Design the ring that joins a plain 25 mm shaft (h7 to h9) to eight 8.5 mm balls on a 39 mm circle. It must lock to the shaft in both directions of rotation and against 2 kN of thrust; the most loaded ball presses with 4.4 kN.

From the plane of the balls, rubber lips run on a 34 mm diameter at 6 to 7.4 mm on each side, and pressed-on discs with 33.91 mm collars sit at 8.1 to 10.5 mm. A 3 mm key can come in radially on one side only, with its centre 12.5 mm or more from that plane; a cover seal begins at 21.3 mm there. The ring enters its housing crosswise, through a round opening of 49 mm. Yearly need: 50,000.

Two M6 set screws, 120 degrees apart, lock the ring whichever way the shaft turns. Their centres lie at 13.8 mm: the holes start 0.3 mm beyond the disc's collar and leave 3 mm of ring outside them. That puts the long end at 19.8 mm, 1.5 mm short of the cover seal. The 4.5 mm wall gives the M6 thread four and a half turns. Handbooks give a 1/4 inch cup point 4.4 kN of hold along a steel shaft at 10 N·m, in step with the torque. At 4 N·m an M6 thus holds about 1.8 kN, and the second screw adds at least 30%: 2.3 kN against the 2 kN of thrust. That is a thin margin, so the torque belongs in the fitting instructions.

The other end stops at 14.3 mm. The whole ring is 34.1 mm long and 34 mm across, a diagonal of 48.2 mm, so it passes the 49 mm opening.

The raceway must be hard, but a hard end could crack under the screws. The ring is therefore turned from an annealed 100Cr6 forging and tapped, and only the raceway and the lips' tracks are induction hardened, as one band out to 8 mm on each side, since the lips would groove soft steel. The band ends 2.8 mm short of the screw holes. Raceway and 34 mm shoulders are ground, for the balls, lips and collars.

The part in CadQuery (millimetres):

```python
"""Inner ring."""

import cadquery as cq

BORE, INNER_D, LONG_END, SHORT_END, INNER_CHAMFER = 25, 34, 19.8, 14.3, 0.6
BALL_D = 8.5
PITCH_R = 19.5
RACE_R, RADIAL_PLAY = 0.52 * BALL_D, 0.025  # the housing squeezes the outer ring, which takes up to a quarter of the play
SCREW_D = 6
SCREW_Y, SCREW_ANGLES = 13.8, (0, 120)
RACE_SHIFT = RACE_R - BALL_D / 2 - RADIAL_PLAY / 4

ring = (
    cq.Workplane("XY", origin=(0, 0, -SHORT_END))
    .circle(INNER_D / 2)
    .circle(BORE / 2)
    .extrude(SHORT_END + LONG_END)
    .faces("|Z")
    .edges()
    .chamfer(INNER_CHAMFER)
)

race = (
    cq.Workplane("XZ")
    .moveTo(PITCH_R + RACE_SHIFT, 0)
    .circle(RACE_R)
    .revolve(360, (0, 0, 0), (0, 1, 0))
)
ring = ring.cut(race)

# Tapped holes for the set screws
screw_hole = (
    cq.Workplane("XZ", origin=(0, INNER_D / 2, SCREW_Y))
    .circle(SCREW_D / 2)
    .extrude(BORE / 2)
)
for a in SCREW_ANGLES:
    ring = ring.cut(screw_hole.rotate((0, 0, 0), (0, 0, 1), -a))

result = ring
```
